We need the arm that turns a gear motor's rotation into the side-to-side swing of a ball launcher's head. It also has to tell a sensor where the middle is.

Datum: the motor's shaft axis and mounting face. The shaft is 8 mm, 28 mm long, with a 2 by 2 mm key from 6 to 26 mm. A rod end's ball, held by an M6 screw, sits at 55 mm radius with its lower face at 24 mm height. Its link's shank grows to 10 mm thick and crosses over the arm at 50 to 130°.

The optical sensor looks up from 36 mm radius and 7.5 mm height, 162° round from the rod end when the head is central. It must switch there, and stay covered through 29° of swing one way. It is blind closer than 7 mm.

Torque is 4.9 N m, 7 at a stall. Dusty; 300 a year.

The key decides the thickness. At a stall it pushes with 7 N m / 4 mm = 1,750 N on a keyway side 0.8 mm high. Over 12 mm of length that is 180 MPa, which 6061-T6 bears, so the arm is a 12 mm plate. An M5 set screw from the side takes up the play.

The arm is 22 mm wide with round ends, and simply runs on past the shaft as a tail centred at 36 mm. At that radius the tail's straight sides reach 17.8° either way, so it meets the sensor's beam just at the middle position and covers it through the 29° swing. A 7 mm step under the tail lifts it to 8.5 mm from the lens, outside the blind zone.

A neck, 10 mm across and 3 mm high, raises the rod end's ball; without it the link's shank would have no clearance over the arm at one end of the swing.

Outline, bore and neck are milled in one clamping, then the step, and the keyway is broached.

The model, in OpenSCAD:

```openscad
/*
Pan crank; the rod end's ball stands on its neck, and its tail is the flag of the home sensor.
z = 0 is the arm's underside, 9 above the motor's mounting face; x runs from the shaft's axis toward the rod end.
*/

$fn = 96;

eps = 0.01;
gear_shaft_d = 8;
gear_shaft_l = 28;
gear_key = [20, 2, 2];
gear_key_depth = 1;
crank_r = 55;
crank_w = 22;
crank_t = 12;
crank_flag = 36;
flag_step = [20, 7];  // start and depth of the step under the tail, which keeps it out of the home sensor's blind zone
link_neck = [10, 3];  // diameter and height: the link's shank passes 2.5 above the arm


module holes(places, d, reach = 4) {
    for (p = places)
        translate(p) cylinder(d = d, h = 2 * reach, center = true);
}

module crank_outline() {
    hull()
        for (x = [-crank_flag, crank_r])
            translate([x, 0]) circle(d = crank_w);
}

// In the bore for a gear motor's shaft: the keyway toward +x, and from +y the M5 hole of a set screw that takes up the play.
module gear_shaft_seat(z, length) {
    translate([0, -gear_key[1] / 2, -2 * gear_shaft_l])
        cube([gear_shaft_d / 2 + gear_key_depth, gear_key[1], 4 * gear_shaft_l]);
    translate([0, 0, z])
        rotate([-90, 0, 0]) cylinder(r = 2.5, h = length);
}

module crank() {
    difference() {
        union() {
            difference() {
                linear_extrude(crank_t) crank_outline();
                translate([-flag_step[0] - crank_flag, -crank_w / 2 - eps, -eps])
                    cube([crank_flag, crank_w + 2 * eps, flag_step[1] + eps]);
            }
            translate([crank_r, 0, 0])
                cylinder(d = link_neck[0], h = crank_t + link_neck[1]);
        }
        holes([[0, 0]], gear_shaft_d, crank_t + eps);
        holes([[crank_r, 0]], 6, crank_t + link_neck[1] + eps);
        gear_shaft_seat(crank_t / 2, crank_w);
    }
}

crank();
```
